Spinning freely on a servo's 1.2 mm output stem, this piece passes on 23 mN m at stall, taken from an 11-tooth PA6 pinion (module 0.2 mm, shifted 0.7) at 4.45:1 and drives a 26-tooth PBT-GF30 wheel (module 0.35 mm) at 3.25:1, both on one axis 6.0 mm away, with 20° teeth and grease. From its lowest face, the driving pinion reaches from -0.35 to 1.68 mm and the driven wheel from 1.7 to 3.4 mm; a 3.0 mm boss supports it at 0.28 mm, another wheel passes below at -0.35 mm, the output gear is above at 3.65 mm and must not press on it, and the walls are 5.15 mm from its axis. The stem goes in from above only after this piece is in place, and 200,000 are made a year.

Until the stem arrives, nothing but the boss can centre this gear. A recess 3.1 mm across and 0.3 mm deep therefore drops over the boss, and a lead-in at the top of the bore guides the stem.

The ratios give 49 teeth on the wheel, 9.98 mm over the tips, and 8 on the pinion. At stall the pinion's teeth carry 23 / 1.41 = 16 N, so the material is PA6-GF30. It also runs against PBT-GF30 as an unlike pair. A shift of 0.45 module leaves 0.53 mm of rim round the 1.25 mm bore.

The height is 3.57 mm, 0.08 mm short of the output gear, which keeps thrust off this piece.

It is moulded with three gates on the underside, where another wheel passes only 0.35 mm away. Each gate lies in a dimple 0.3 mm deep, so its pip cannot rub.

The part in build123d (millimetres):

```python
"""Second gear. The output pin enters it from above."""

import math
from collections import namedtuple
from build123d import *

ON = (Align.CENTER, Align.CENTER, Align.MIN)
UNDER = (Align.CENTER, Align.CENTER, Align.MAX)
LEAD_IN = 0.15  # at the mouths of small holes
BORE_LEAD_IN = 0.1  # at the mouths of bearings and pilots
Mesh = namedtuple("Mesh", "module pinion wheel centres shift pinion_addendum wheel_addendum face")
AXLE_CENTRES = 6.0
MESH_1 = Mesh(0.19, 9, 50, 5.6, 0.55, 0.85, 1.0, 0.7)  # motor pinion to first gear
MESH_2 = Mesh(0.2, 11, 49, AXLE_CENTRES, 0.7, 0.85, 1.15, 1.3)  # first to second gear
MESH_3 = Mesh(0.35, 8, 26, AXLE_CENTRES, 0.45, 0.9, 0.95, 1.7)  # second to third gear
PRESSURE_ANGLE = 20
TIP_CLEARANCE = 0.2  # modules
PINION_ROOT_ROUND = 0.25  # modules from the root to where its round runs into the flank
WHEEL_ROOT_ROUND = 0.55  # likewise: a full round, which leaves no corner at the tooth's foot
BACKLASH = 0.1  # modules, shared by the two gears
WHEEL_GAPS = (0.35, 0.4, 0.25)  # between wheels that overlap, each more than their floats and tilts take up
SECOND_FLOAT = 0.08  # above the second gear, so that the output's thrust never rests on it
GEAR_1_Z = 15.9
GEAR_2_Z = GEAR_1_Z + MESH_1.face + WHEEL_GAPS[0]
GEAR_3_Z = GEAR_2_Z + MESH_2.face + WHEEL_GAPS[1]
OUTPUT_Z = GEAR_3_Z + MESH_3.face + WHEEL_GAPS[2]
GATES = 3  # in a ring, on the first and second wheels and on the output's hub
GATE_CIRCLE_R = 3.3
GATE_DIMPLE = (1.0, 0.3)  # across and deep: it sinks the gate's pip where a wheel runs over another
RUN_PLAY = 0.05  # of the bores on the ground pins, on the diameter
PIN_D = 1.2
PILOT_D = 3.1  # recess under the second gear: it centres the gear on the boss until the output pin is in
PILOT_DEEP = 0.3


def polar(radius, angle):
    return radius * math.cos(angle), radius * math.sin(angle)


def wheel_shift(mesh):
    return mesh.centres / mesh.module - (mesh.pinion + mesh.wheel) / 2 - mesh.shift


def teeth(module, count, shift, addendum, mate_addendum, root_round, first, z):
    """An involute outline with round roots at height z, with a tooth at `first` degrees."""
    alpha = math.radians(PRESSURE_ANGLE)
    base = module * count / 2 * math.cos(alpha)
    root = module * (count / 2 + shift - mate_addendum - TIP_CLEARANCE)
    tip = module * (count / 2 + shift + addendum)
    half = (math.pi / 2 + 2 * shift * math.tan(alpha) - BACKLASH / 2) / count + math.tan(alpha) - alpha
    start, end = (math.sqrt(max(r / base, 1) ** 2 - 1) for r in (root + root_round * module, tip))
    rolls = [start + (end - start) * f for f in (0, 0.4, 0.62, 0.82, 1)]
    flank = [(base * math.hypot(1, t), half - t + math.atan(t)) for t in rolls]
    (foot_r, foot), step = flank[0], 2 * math.pi / count
    with BuildSketch(Plane.XY.offset(z)) as outline:
        with BuildLine():
            for k in range(count):
                mid = math.radians(first) + k * step
                rise, fall = ([polar(r, mid + side * a) for r, a in flank] for side in (-1, 1))
                Spline(*rise)
                ThreePointArc(rise[-1], polar(tip, mid), fall[-1])
                Spline(*fall)
                ThreePointArc(fall[0], polar(root, mid + step / 2), polar(foot_r, mid + step - foot))
        make_face()
    return outline.sketch


def pinion_teeth(mesh, toward, z=0):
    """A tooth points toward the mating wheel."""
    return teeth(mesh.module, mesh.pinion, mesh.shift, mesh.pinion_addendum, mesh.wheel_addendum, PINION_ROOT_ROUND, toward, z)


def wheel_teeth(mesh, toward, z=0):
    """A gap points toward the mating pinion."""
    return teeth(mesh.module, mesh.wheel, wheel_shift(mesh), mesh.wheel_addendum, mesh.pinion_addendum, WHEEL_ROOT_ROUND,
                 toward + 180 / mesh.wheel, z)


def mouth(d, lead_in=LEAD_IN):
    """The cone that opens a hole of diameter d in the face z = 0, the hole lying below."""
    with BuildPart() as cone:
        Cone(d / 2 - lead_in, d / 2 + lead_in, 2 * lead_in, align=UNDER)
    return cone.part


def compound_gear(driven, wheel_toward, driving, pinion_toward, height):
    """A wheel with a pinion on top that spins on a pin. Origin: the wheel's underside."""
    with BuildPart() as gear:
        extrude(wheel_teeth(driven, wheel_toward), amount=driven.face, dir=(0, 0, 1))
        extrude(pinion_teeth(driving, pinion_toward, driven.face), amount=height - driven.face, dir=(0, 0, 1))
        Cylinder((PIN_D + RUN_PLAY) / 2, height, align=ON, mode=Mode.SUBTRACT)
    return gear.part


def gate_dimples(count):
    across, deep = GATE_DIMPLE
    with BuildPart() as dimples:
        with PolarLocations(GATE_CIRCLE_R, count):
            Cone(across / 2, across / 2 - deep / 3, deep, align=ON)
    return dimples.part


height = OUTPUT_Z - SECOND_FLOAT - GEAR_2_Z
with BuildPart() as gear:
    add(compound_gear(MESH_2, 0, MESH_3, 0, height))
    Cylinder(PILOT_D / 2, PILOT_DEEP, align=ON, mode=Mode.SUBTRACT)
    add(mouth(PILOT_D, BORE_LEAD_IN), rotation=(180, 0, 0), mode=Mode.SUBTRACT)
    add(gate_dimples(GATES), mode=Mode.SUBTRACT)
    with Locations((0, 0, height)):
        add(mouth(PIN_D + RUN_PLAY, BORE_LEAD_IN), mode=Mode.SUBTRACT)

result = gear.part
```
